- Joins a hanger to the platform of a centrifuge basket. Four a machine, twelve a year.
- Datum: the hanger's outer face, depths inward.
- Hanger: 50 mm thick with a 60 mm through bore.
- Platform, aluminium: a 60 mm bore from 50 to 142 mm, then an M16 thread 38 mm deep on the same axis.
- A 6 mm steel frame plate lies on the hanger's outer face, with a 68.4 mm hole round this pin. It hangs on the pin in flight, and nothing of the pin but a screw head may stand above it.
- Load: 170 kN across the axis, from hanger to platform, repeated at every run.
- The pin must hold the hanger against the platform, and come out from the outside for service.

The load crosses from steel to aluminium at 50 mm depth, so the pin must be stiff there and long in the softer metal. I turn it from 42CrMo4 at 59.96 mm, with 90 mm in the platform: 170 kN spread over 60 × 90 mm averages 31 MPa, though the mouth of the bore sees more.

With the force at the hanger's middle, 25 mm from the joint, bending at the joint is 170 kN × 25 mm over 21,000 mm³, about 200 MPa. It peaks deeper, where the aluminium has taken up the whole force. Taking the pin as stiff, the pressure falls evenly along the bore, from 31.5 × (4 + 6 × 25 / 90), about 180 MPa, at the mouth. The force is then taken up 19 mm in, where the moment is 5.8 kNm and bending about 275 MPa. Quenched and tempered, 42CrMo4 of this size yields at 650 MPa. Shear is 66 MPa at the joint and nil where bending peaks.

A 17.5 mm hole runs through for a long M16 screw. It lies near the neutral axis and costs under 1 % of the bending strength. The screw pulls the 68 mm head onto the hanger and the hanger onto the platform. The head is 6 mm thick, level with the frame plate that hangs on it. The tip stops 2 mm short of the bore's floor.

The pin must come out from the outside, but its head lies flush in the frame plate and its bore in the platform is blind, so a plain head would leave nothing to pull it by. I therefore put two M8 holes in the head's face, tapped 16 mm deep, 21 mm either side of the axis. With the platform propped and the M16 screw out, two M8 screws draw the pin. The holes clear the M16 screw's 24 mm head by 5 mm, and their drilled ends stop 36 mm short of the joint.

CAD program (CadQuery, mm):

```python
"""Connector pin. z = 0 is the hanger's outer face and z points outward, so depths are negative."""

import cadquery as cq

CLEAR = {3: 3.4, 4: 4.5, 5: 5.5, 6: 6.6, 8: 9, 10: 11, 12: 13.5, 16: 17.5, 20: 22, 24: 26, 30: 33}
HANGER_T = 50
STUD_D = 60
STUD_SEAT = 92
STUD_HEAD = 6
STUD_HEAD_D = 68  # the frame plate hangs on this head
PULL_X, PULL_THREAD, PULL_DRILL = 21, (8, 16), (6.8, 19.75)  # two M8 threads in the head, to pull the pin out by: diameter and depth

shank = (
    cq.Workplane("XY")
    .circle((STUD_D - 0.04) / 2)
    .extrude(-HANGER_T - STUD_SEAT + 2)
    .faces("<Z")
    .edges()
    .chamfer(3)
)
head = cq.Workplane("XY").circle(STUD_HEAD_D / 2).extrude(STUD_HEAD).faces(">Z").edges().chamfer(0.5)

part = shank.union(head).faces(">Z").workplane(origin=(0, 0, STUD_HEAD)).hole(CLEAR[16])
for d, depth in (PULL_THREAD, PULL_DRILL):
    part = (
        part.faces(">Z")
        .workplane(origin=(0, 0, STUD_HEAD))
        .pushPoints([(PULL_X, 0), (-PULL_X, 0)])
        .hole(d, depth)
    )

result = part
```
